- The back of a toy robot's head. Datum: seam at y = 0, back toward +y, z up from the table, x = 0 the middle.
- Meets a front shell 136 mm wide, top at z = 75, with an inner lip 0.95 thick and 1.5 high. Together they close round a 32 mm stem at x = 28, whose 36.5 mm flange must stop at z = 60, hexagonal ear necks 19.9 across flats at z = 38.5, and an 80 by 44 socket whose roof is at z = 14. Each neck has a shoulder outside the wall, at x = ±68.85, and a 34 mm wheel inside it, whose raised 29 mm face lies at x = ±65.4, holds the ear.
- The stem carries a cap 64 wide, 34 high and 39 deep, centred at x = 28, y = 0, z = 114. It comes down 10 mm to a rubber pad and 0.5 more to a hard stop, and must still leave 13 mm over the head for a finger.
- Six 2.6 mm screws with 4.9 heads enter from behind at (±55, 61.5), (−30, 64), (−3, 64) and (±46, 19).
- A rack, 6 thick about y = 0 and with its back at x = 9.4, slides 10 mm down beside a pinion. Its spring seat, 14 square, is centred at x = 28 and starts at z = 41.
- A gear shaft ends at y = 12, z = 34.4, x = 0.
- A click spring, 1.2 thick, is screwed on at (36, 38.5) with its back at y = 18.7.
- The head must stand level on a table. Room ends at y = 55.

Nearly everything inside needs something to lean on from behind, so this is a box with fittings on its floor, injection moulded in ABS. It is 44 mm deep with 2.2 walls, and all ribs point toward the seam, where the core leaves.

Two long ribs end at y = 3.25, and the one at x = 8 closes the rack's channel with 0.25 of play. A rib between them stops the gear shaft. A braced rib beside the spring seat keeps the rack from being levered into its pinion, and another behind the seat keeps the stem from cocking. A shelf at z = 60 completes the stem's lower guide. Under the cap the top is scooped down to z = 73.5, which leaves the finger its 13 mm; flat at 75, it would leave 11.5.

The screws sit at the bottom of wells with a 5.3 bore: room for head and driver, none for a finger. The click spring gets a boss and a 2.2 peg, so it can't turn on its screw. Two feet, 10 by 2.6, carry the back on a table. They are the only features that need slides.

The part in build123d (millimetres):

```python
"""Rear shell."""

import functools
import math
from build123d import *

WALL = 2
SHELL = 2.2
RIB = 1.3
DRAFT, CORE_DRAFT, SHUT_DRAFT = 1, 0.6, 3  # on walls; on ribs, bosses and cores; where steel shuts on steel
PLAY, FIT, SNUG = 0.25, 0.1, 0.05  # running, locating and snug gaps
LIP, LIP_H = 0.95, 1.5
SEAM = 0.3  # the groove that marks the seams of housing and antenna
LEAD_IN = 0.3
PILOT_D, CLEAR_D, BOSS_D = 2.1, 2.9, 5.8
WELL_D, WELL_BORE = 7.9, 5.3  # a well takes the driver, but no finger
FACE_H = 88.5
VISOR_Y = -46
BOX_W, BOX_H, BOX_R, BOX_FOOT_R, BOX_DEPTH, BACK_R = 136, 75, 12, 26, 44, 8
FOOT_X, FOOT_Y, FOOT_W, FOOT_L = 42, 33, 2.6, 10  # two feet under the rear shell
PILLARS = [(-55, 61.5), (-30, 64), (-3, 64), (55, 61.5), (-46, 19), (46, 19)]  # the six housing screws
BACK_RIBS_X = (-20, 8)
EYE_X = 32
EYE_Z = 42.5
MODULE = 1
GEAR_W = 6
DRIVE_TEETH = 30
SMALL_TEETH = 12
PINION_HUB_L = 8
DRIVE_END_Y = GEAR_W / 2 + PINION_HUB_L + 1
STEM_X, STEM_D = 28, 32
CAP_W, CAP_H, CAP_DEPTH, CAP_R, CAP_Z = 64, 34, 39, 4.5, 114
STROKE, PAD_GIVE = 10, 0.5  # to the rubber pad, and on to the hard stop
FINGER_GAP = 13  # under the cap at the hard stop; ASTM F963 asks this of a moving gap that takes a 5 mm rod
GUIDE_Z = 60
TONGUE_W = 14
SEAT_GUIDE_X = 23  # the rib behind the spring seat
SPRING_FITTED = 27
SOCKET_W = 80
SOCKET_L = 44
SOCKET_R = 12
SOCKET_H = 14
SOCKET_FLANGE_TOP = 5
EAR_Z = 38.5
EAR_R = 32
SEAT_IN_X, SEAT_OUT_X, SEAT_HALF = 65.5, 68.8, 15.5  # flat seats on both faces of the shells' wall, round each neck
NECK_AF = 20
FINGER_X = 36
FINGER_Y = 17.5
FINGER_T = 1.2
FINGER_PEG = 7
PEG_D = 2.2
BACK = (0, 1, 0)


def slope(degrees):
    return math.tan(math.radians(degrees))


def spaced(teeth_a, teeth_b, module=MODULE):
    return module * (teeth_a + teeth_b) / 2


TRAIN_L = spaced(DRIVE_TEETH, SMALL_TEETH) + spaced(SMALL_TEETH, SMALL_TEETH)
TRAIN_RISE = math.degrees(math.acos(EYE_X / TRAIN_L))
DRIVE = (0, EYE_Z - EYE_X * slope(TRAIN_RISE))
RACK_GUIDE_Y = GEAR_W / 2 + PLAY
SEAT_Z = SOCKET_H + SPRING_FITTED
SEAT_TRACK = (SEAT_Z - STROKE - 1, SEAT_Z + WALL)
SEAT_GUIDE_Y = TONGUE_W / 2 + PLAY
BOX_BOTTOM = -VISOR_Y * slope(DRAFT)
SCOOP_Z = CAP_Z - STROKE - PAD_GIVE
BOX = [(BOX_W / 2, BOX_BOTTOM, BOX_FOOT_R), (BOX_W / 2, BOX_H, BOX_R)]


def across(y):
    """The plane at that depth, facing forward: its x and y are the head's x and z."""
    return Plane.XZ.offset(-y)


def level(z):
    return Plane.XY.offset(z)


def rounds(places, d, plane):
    with BuildSketch(plane) as sketch:
        with Locations(*places):
            Circle(d / 2)
    return sketch.sketch


def panel(x0, x1, z0, z1, plane, radius=0):
    with BuildSketch(plane) as sketch:
        with Locations(((x0 + x1) / 2, (z0 + z1) / 2)):
            Rectangle(x1 - x0, z1 - z0)
        if radius:
            fillet(sketch.vertices(), radius)
    return sketch.sketch


def pilots(places, plane, depth, way, d=PILOT_D):
    """Drafted pilot holes with a lead-in, from the plane along the way."""
    with BuildPart() as hole:
        with BuildSketch(Plane.XZ):
            r = d / 2
            Polygon((0, 0), (r + LEAD_IN, 0), (r, LEAD_IN), (r - depth * slope(CORE_DRAFT), depth), (0, depth), align=None)
        revolve()
    return [Plane(plane.from_local_coords(place), z_dir=way) * hole.part for place in places]


def corners_of(half, inset):
    """Each corner of a symmetric outline, moved in by the inset: its place, ways in and out, turn and length of rounding."""
    corners = half + [(-x, z, length) for x, z, length in reversed(half)]
    for before, (x, z, length), after in zip(corners[-1:] + corners, corners, corners[1:] + corners[:1]):
        corner = Vector(x, z)
        way_in, way_out = (corner - Vector(before[:2])).normalized(), (Vector(after[:2]) - corner).normalized()
        turn = math.atan2(way_in.cross(way_out).Z, way_in.dot(way_out))
        corner += Vector(0, 0, 1).cross(way_in + way_out) * (inset / (1 + way_in.dot(way_out)))
        yield corner, way_in, way_out, turn, length - inset * math.tan(turn / 2)


def outline(half, y, inset=0.0):
    """A symmetric outline of lines and arcs, from the corners of its right half, bottom to top."""
    arcs = []
    for corner, way_in, way_out, turn, length in corners_of(half, inset):
        start, end = corner - way_in * length, corner + way_out * length
        middle = corner + (way_out - way_in) * (length / (2 + 2 * math.cos(turn / 2)))
        arcs.append(Edge.make_three_point_arc(start, middle, end) if abs(turn) > 1e-6 else Edge.make_line(start, end))
    ring = [edge for arc, after in zip(arcs, arcs[1:] + arcs[:1]) for edge in (arc, Edge.make_line(arc @ 1, after @ 0))]
    return across(y) * Face(Wire(ring))


def cap_outline(z, grown, y=0):
    with BuildSketch(across(y)) as sketch:
        with Locations((STEM_X, z)):
            SlotOverall(CAP_W + 2 * grown, CAP_H + 2 * grown)
    return sketch.sketch


@functools.cache
def scoop(inset):
    """A finger's room all round the pressed cap. It runs out to the back as a shallow trough"""
    grown, start = FINGER_GAP + inset, BOX_DEPTH + 1
    with BuildPart() as room:
        extrude(cap_outline(SCOOP_Z, grown + start * slope(DRAFT), start), start + CAP_DEPTH / 2 + grown, taper=DRAFT)
        fillet(room.faces().sort_by(Axis.Y)[0].edges(), CAP_R + grown)
    return room.part


@functools.cache
def box_body(inset=0.0):
    with BuildPart() as body:
        extrude(outline(BOX, 0, inset), BOX_DEPTH - inset, BACK, taper=DRAFT)
        fillet(body.faces().sort_by(Axis.Y)[-1].edges(), BACK_R - inset)
        add(scoop(inset), mode=Mode.SUBTRACT)
    return body.part


def seam_band(outer, inner):
    """A strip along the seam of the two shells."""
    outside, inside = (outline(BOX, 0, inset).cut(cap_outline(SCOOP_Z, FINGER_GAP + inset)) for inset in (outer, inner))
    return outside.cut(inside)


def ear_seats(face_x, at_y, end_y, spread):
    """A flat land for each ear, from the seam to end_y
    Its face is at face_x where it stands highest, at_y, and leans by the draft. Its edges spread (1) or close (-1) along the way."""
    def section(y):
        half = SEAT_HALF + spread * abs(y) * slope(DRAFT)
        x0, x1 = sorted((face_x + (at_y - y) * slope(CORE_DRAFT), SEAT_IN_X + SEAT_OUT_X - face_x))
        return panel(x0, x1, EAR_Z - half, EAR_Z + half, across(y))

    with BuildPart() as seats:
        mirror(loft([section(0), section(end_y)]), Plane.YZ)
    return seats.part


@functools.cache
def seam_openings():
    """What the two shells close round: the stem, the ears' necks and the socket."""
    with BuildPart() as openings:
        extrude(rounds([(STEM_X, 0)], STEM_D + 2 * PLAY, level(GUIDE_Z - 1)), FACE_H - GUIDE_Z + 2)
        for side in (-1, 1):
            with BuildSketch(Plane.YZ.offset(side * BOX_W / 2)):
                with Locations((0, EAR_Z)):
                    RegularPolygon(NECK_AF / 2 + SNUG, 6, major_radius=False, rotation=90)
            extrude(amount=2 * WALL, both=True)
        with BuildSketch(level(-1)):
            with BuildLine():
                x, y = SOCKET_W / 2 + FIT, SOCKET_L / 2 + FIT
                wide = x + y * slope(DRAFT)
                Polyline((wide, 0), (x, y), (-x, y), (-wide, 0), (-x, -y), (x, -y), close=True)
            make_face()
            fillet([v for v in vertices() if abs(v.Y) > 1], SOCKET_R)
        extrude(amount=SOCKET_FLANGE_TOP + 1)
    return openings.part


def seat_guide(side, root_y, tie_x):
    """A rib behind the spring seat (side 1), tied to the braced rib at tie_x. Its twin in front of the seat (-1) is on another part; the pair keeps the antenna from cocking fore and aft"""
    edge, middle = across(side * SEAT_GUIDE_Y), sum(SEAT_TRACK) / 2
    with BuildPart() as guide:
        for section in (panel(SEAT_GUIDE_X, SEAT_GUIDE_X + RIB, *SEAT_TRACK, edge), panel(tie_x, SEAT_GUIDE_X + RIB / 2, middle - RIB, middle, edge)):
            extrude(section, abs(root_y) - SEAT_GUIDE_Y, (0, side, 0), taper=-CORE_DRAFT)
    return guide.part


@functools.cache
def make_rear_shell():
    inside_y = BOX_DEPTH - WALL / 2
    with BuildPart() as fittings:
        extrude(rounds(PILLARS, WELL_D, across(0)), inside_y, BACK, taper=-CORE_DRAFT)
        # Ribs that stand over the socket's roof and close the rack's channel
        low = SOCKET_H + PLAY
        for x in BACK_RIBS_X:
            extrude(panel(x - RIB / 2, x + RIB / 2, low, BOX_H, across(RACK_GUIDE_Y)), inside_y, BACK, taper=-CORE_DRAFT)
        # The drive shaft's end stop
        extrude(panel(*BACK_RIBS_X, DRIVE[1] - RIB / 2, DRIVE[1] + RIB / 2, across(DRIVE_END_Y + PLAY)), inside_y, BACK, taper=-CORE_DRAFT)
        # A braced rib beside the spring seat keeps the rack from being levered into its pinion
        guide_x, (bottom, top) = STEM_X - TONGUE_W / 2 - 2 * FIT, SEAT_TRACK
        extrude(panel(guide_x - RIB, guide_x, bottom, top, across(RACK_GUIDE_Y)), inside_y, BACK, taper=-CORE_DRAFT)
        for z in (bottom + 1, top - 1 - RIB):
            extrude(panel(BACK_RIBS_X[1], guide_x - RIB / 2, z, z + RIB, across(RACK_GUIDE_Y)), inside_y, BACK, taper=-CORE_DRAFT)
        add(seat_guide(1, inside_y, guide_x - RIB / 2))
        # The stem's lower guide and upper stop
        extrude(panel(BACK_RIBS_X[1], BOX_W / 2, GUIDE_Z, GUIDE_Z + RIB, across(0)), inside_y, BACK, taper=-CORE_DRAFT)
        # Boss and peg for the click finger
        seat = across(FINGER_Y + FINGER_T)
        extrude(rounds([(FINGER_X, EAR_Z)], BOSS_D, seat), inside_y, BACK, taper=-CORE_DRAFT)
        extrude(rounds([(FINGER_X - FINGER_PEG, EAR_Z)], PEG_D + 1.2, seat), inside_y, BACK, taper=-CORE_DRAFT)
        extrude(panel(FINGER_X - FINGER_PEG, FINGER_X, EAR_Z - RIB / 2, EAR_Z + RIB / 2, seat), inside_y, BACK, taper=-CORE_DRAFT)
        extrude(rounds([(FINGER_X - FINGER_PEG, EAR_Z)], PEG_D, seat), FINGER_T + 0.5)
        add(box_body(WALL / 2), mode=Mode.INTERSECT)
    with BuildPart() as room:
        add(box_body(SHELL))
        add(ear_seats(SEAT_IN_X, SEAT_HALF, EAR_R, 1), mode=Mode.SUBTRACT)
    with BuildPart() as shell:
        add(box_body())
        add(ear_seats(SEAT_OUT_X, 0, SEAT_HALF, -1))
        with BuildSketch():  # feet, level with the socket's rim and the face's
            with Locations((-FOOT_X, FOOT_Y), (FOOT_X, FOOT_Y)):
                SlotOverall(FOOT_L, FOOT_W, rotation=90)
        extrude(amount=BOX_BOTTOM + SHELL, taper=-SHUT_DRAFT)
        add(room.part, mode=Mode.SUBTRACT)
        add(fittings.part)
        extrude(seam_band(SHELL - LIP - FIT, SHELL + PLAY), LIP_H + FIT, BACK, mode=Mode.SUBTRACT)
        extrude(seam_band(-WALL, SEAM), SEAM, BACK, mode=Mode.SUBTRACT)
        extrude(rounds(PILLARS, WELL_BORE, across(WALL)), BOX_DEPTH, BACK, taper=-CORE_DRAFT, mode=Mode.SUBTRACT)
        extrude(rounds(PILLARS, CLEAR_D, across(0)), WALL, BACK, mode=Mode.SUBTRACT)
        add(pilots([(FINGER_X, EAR_Z)], seat, BOX_DEPTH - SHELL - 1 - FINGER_Y - FINGER_T, BACK), mode=Mode.SUBTRACT)
        add(seam_openings(), mode=Mode.SUBTRACT)
    return shell.part


result = make_rear_shell()
```
